The breaker's spring mechanism is built between two steel side plates. Three bars tie these plates together, and on each bar turns the bell crank that closes one pole. I need that bar: 1,800 a year for 600 breakers.

Work from the middle plane between the plates. Their inner faces lie 33 mm to each side; they are 4 mm thick and have a 12 mm hole for the bar. The bar must hold them at that distance and stay firm in both.

The crank has a plastic bush of 16 mm bore at each end of its hub, each about 11 mm long inside the hub and close to a plate. It swings through about 22° in some 15 ms, for 10,000 operations.

While the breaker is closed, the contact spring loads the crank with 1,470 N downward and the drive bars pull it sideways with 590 N. Together that is about 1,580 N on the bar, held for months. The box keeps rain out, but dew can form.

This bar is both spacer and journal, so I turn it in one piece from C45 and zinc-coat it.

The middle is 66 mm long and 15.94 mm thick, which gives the bushes 0.06 mm to run. Its shoulders set the plates' distance. At each end an 11.94 mm spigot centres the bar in its hole. The spigot is 3.5 mm long in a 4 mm plate: if it stood out, the screw would clamp the bar's end and leave the plate loose.

Each end is tapped M8, 17 mm deep. The screws draw the plates hard against the shoulders, so bar and plates make a stiff frame. Each screw needs a conical washer 18 mm across under its head: the head is only 13 mm across its flats, and would hardly bear on the plate round the 12 mm hole.

Bending is slight, since the bushes sit near the plates. Half the load, 790 N, acts about 9 mm from the middle of a plate. That is 7 N m, or under 20 MPa even with the thread's hole taken off. The diameter therefore follows the bushes.

The part in OpenSCAD (millimetres):

```openscad
// Spacer bar.

$fn = 96;

eps = 0.01;

RUN = 0.06;  // taken off the journal, on which the bushes turn, and off the spigots
PITCH = 1.25;  // M8
PLATE_X = 33;
PLATE_T = 4;
PLATE_OUT = PLATE_X + PLATE_T;
SPACER_D = 16;
BAR_TIP = PLATE_OUT - 0.5;

spigot_r = (12 - RUN) / 2;
spacer_r = (SPACER_D - RUN) / 2;
edge = 0.5;

// Blind thread down from z = 0, drilled three pitches deeper.
module tap(m, depth) {
    core = (m - PITCH) / 2;
    floor_z = depth + 3 * PITCH;
    rotate_extrude()
        polygon([
            [0, eps],
            [m / 2, eps],
            [m / 2, -depth],
            [core, -depth],
            [core, -floor_z],
            [0, -floor_z - 0.6 * core]
        ]);
}

// The half section (r, z) of the bar.
module cross_bar_section() {
    polygon([
        [0, -BAR_TIP],
        [spigot_r - edge, -BAR_TIP],
        [spigot_r, -BAR_TIP + edge],
        [spigot_r, -PLATE_X],
        [spacer_r, -PLATE_X],
        [spacer_r, PLATE_X],
        [spigot_r, PLATE_X],
        [spigot_r, BAR_TIP - edge],
        [spigot_r - edge, BAR_TIP],
        [0, BAR_TIP]
    ]);
}

// A bar between the side plates, with a spigot and a tapped hole at each end.
module cross_bar() {
    difference() {
        rotate_extrude() cross_bar_section();
        for (end = [0, 1])
            mirror([0, 0, end])
                translate([0, 0, BAR_TIP])
                    tap(8, 17);
    }
}

cross_bar();
```
